Base of a 103 kg treatment cart; everything stands on it. Datum: cart centre, x toward the couch, mm.
- Castors, M12 stems with nuts 18 across flats: (-132, ±196), (178, ±196).
- Welded posts, 30 square: (-50, ±161), (105, ±161). They need venting.
- Ballast, M8 through-bolts: (-171, ±100), (-101, ±100).
- Mains filter, M4 from below: (135, ±27.5), (165, ±27.5).
- M5 screws that must hold in this part: (-203, ±90), (-156, ±191), (-20, ±192), (70, ±192).
- M4 earth screws, likewise: (190, -61), (196, 0), (196, 67), (172, 110).
- Rear panel's inner face at x = 238.5; its 1.5 thick flanges, at y = ±144.25, reach in to x = 228.
- Covers: y = ±212 at the sides; at the front x = -233 in the middle, -204 at y = ±194; round the rear corners a 72 radius about (165, ±140).
- Worst case: two castors carry the cart. Their wheels trail 18 behind the stems.
- Indoors, wet cleaning. 200 a year.

The castors stand outside the posts, so the plate works in bending. Two castors carry 505 N each. The front stems are 89 mm from the centre of the nearest post, and the wheel's trail makes it 107 mm. Over a 100 mm strip of 6 mm steel that is 505 x 107 / 600 = 90 MPa, well under S235's 235.

Six millimetres also takes M5 and M4 threads directly, so no nuts are needed where covers and earth leads are screwed on. S235 welds readily to the posts.

The outline is laser-cut, 443 x 416 mm, which leaves 4 mm to the side covers. Its rear corners have a 63 mm radius, which clears the covers' rounded corners by 1.9 mm. The land beside the rear castor holes is only 4.9 mm, though the nuts still sit fully on the plate.

Two open notches, 6 wide and 9 deep, take the rear panel's flanges with 2.25 mm of play a side. A 10 mm hole under each post vents it. The threads are tapped in a jig, and the plate is powder-coated after welding, with the threads masked, and on top also a 20 mm disc round each earth screw, as the ring terminals must lie on bare metal.

The part in CadQuery (millimetres):

```python
"""Floor plate."""

import math
import cadquery as cq

CLEAR = {4: 4.5, 8: 9, 12: 13}
HALF_WIDTH = 215
SHELL = 3
SEAM_X = -144
FRONT_X = -250  # the front's middle, at the height of the floor plate
FRONT_FULLNESS, FORM_DRAFT = 3, 3
BACK_X = 240
MIDDLE = 145  # half width of the deck and the rear panels
CASTOR_X = (-132, 178)
CASTOR_Y = 196
TUBE = 30
POST_X = (-50, 105)
SHIM = 1
POST_Y = MIDDLE + SHIM + TUBE / 2
FLOOR_T, FLOOR_CORNER = 6, 63
BALLAST_X = -136
BALLAST_BOLTS = (70, 200)
SHEET = 1.5
CLEAT_H = 20
KICK_SCREWS = [(-203, -90), (-203, 90)]
SKIRT_CLEAT_HOLE = 20
SKIRT_CLEAT_X = (-20, 70)
FRONT_CLEAT_X = -158
EARTH_AT = [(190, -61), (196, 0), (196, 67), (172, 110)]
FILTER_X, FILTER_SIZE = 150, (50, 85)  # mains filter


def corners_of(width, height, x=0, y=0):
    return [(x + i * width / 2, y + j * height / 2) for i, j in ((-1, -1), (1, -1), (1, 1), (-1, 1))]


def arch(plane, half, high, fullness, draft):
    """Half a superellipse on the plane's x axis, whose feet lean in by the draft."""
    lean = math.tan(math.radians(draft)) * abs(high)
    turns = [k * math.pi / 400 for k in range(401)]
    rise = [math.sin(t) ** (2 / fullness) if 0 < k < 400 else 0 for k, t in enumerate(turns)]
    fine = [cq.Vector((half - lean * r) * math.copysign(abs(math.cos(t)) ** (2 / fullness), math.cos(t)), high * r) for t, r in zip(turns, rise)]
    run = [0]
    for a, b in zip(fine, fine[1:]):
        run.append(run[-1] + (b - a).Length)
    points = [fine[0]]
    for k in range(1, 16):
        s = run[-1] * k / 16
        i = sum(r <= s for r in run) - 1
        points.append(fine[i] + (fine[i + 1] - fine[i]) * ((s - run[i]) / (run[i + 1] - run[i])))
    points.append(fine[-1])
    ways = [cq.Vector(-lean, way * high).normalized() * (run[-1] / 16) for way in (1, -1)]
    return cq.Workplane(plane).spline(points, tangents=ways, parameters=list(range(17)), scale=False)


def front_cleat_points():
    """On the floor plate, square to the inside of the front shell."""
    plane = cq.Plane(origin=(SEAM_X, 0, 0), xDir=(0, 1, 0), normal=(0, 0, 1))
    front = arch(plane, HALF_WIDTH - SHELL, SEAM_X - FRONT_X - SHELL, FRONT_FULLNESS, FORM_DRAFT).close().extrude(2 * FLOOR_T).val()
    spots = []
    for way in (-1, 1):
        x = FRONT_CLEAT_X + way * CLEAT_H / 2
        ray = cq.Edge.makeLine(cq.Vector(x, 0, FLOOR_T), cq.Vector(x, 2 * HALF_WIDTH, FLOOR_T))
        spots.append(max((v.Center() for v in ray.intersect(front).Vertices()), key=lambda p: p.y))
    a, b = spots
    along = (b - a).normalized()
    x = (a.x + b.x) / 2 + SKIRT_CLEAT_HOLE * along.y
    y = (a.y + b.y) / 2 - SKIRT_CLEAT_HOLE * along.x
    return [(x, -y), (x, y)]


CASTORS = [(x, side * CASTOR_Y) for x in CASTOR_X for side in (-1, 1)]
BALLAST_POINTS = corners_of(*BALLAST_BOLTS, BALLAST_X)
FILTER_SCREWS = corners_of(FILTER_SIZE[0] - 20, FILTER_SIZE[1] - 30, FILTER_X)
SIDE_CLEATS = [(x, side * (HALF_WIDTH - SHELL - SKIRT_CLEAT_HOLE)) for x in SKIRT_CLEAT_X for side in (-1, 1)]

half = HALF_WIDTH - 7
side_points = [(-210, 150), (-192, half - 14), (-155, half), (BACK_X - 7, half)]

plate = (
    cq.Workplane("XY")
    .polyline([*((x, -y) for x, y in side_points), *reversed(side_points)])
    .close()
    .extrude(FLOOR_T)
)
plate = plate.edges("|Z").edges("not >X").fillet(20)
plate = plate.edges("|Z").edges(">X").fillet(FLOOR_CORNER)

result = (
    plate.faces(">Z")
    .workplane(origin=(0, 0, 0))
    .pushPoints(CASTORS)
    .hole(CLEAR[12])
    .pushPoints(BALLAST_POINTS)
    .hole(CLEAR[8])
    .pushPoints(FILTER_SCREWS)
    .hole(CLEAR[4])
    .pushPoints([(x, side * POST_Y) for x in POST_X for side in (-1, 1)])  # vents for the posts
    .hole(10)
    .pushPoints([(BACK_X - 7, side * (MIDDLE - SHEET / 2)) for side in (-1, 1)])
    .slot2D(18, FLOOR_T)  # for the fan panel's flanges
    .cutThruAll()
    .pushPoints(KICK_SCREWS + front_cleat_points() + SIDE_CLEATS)  # M5
    .hole(5)
    .pushPoints(EARTH_AT)  # M4
    .hole(4)
)
```
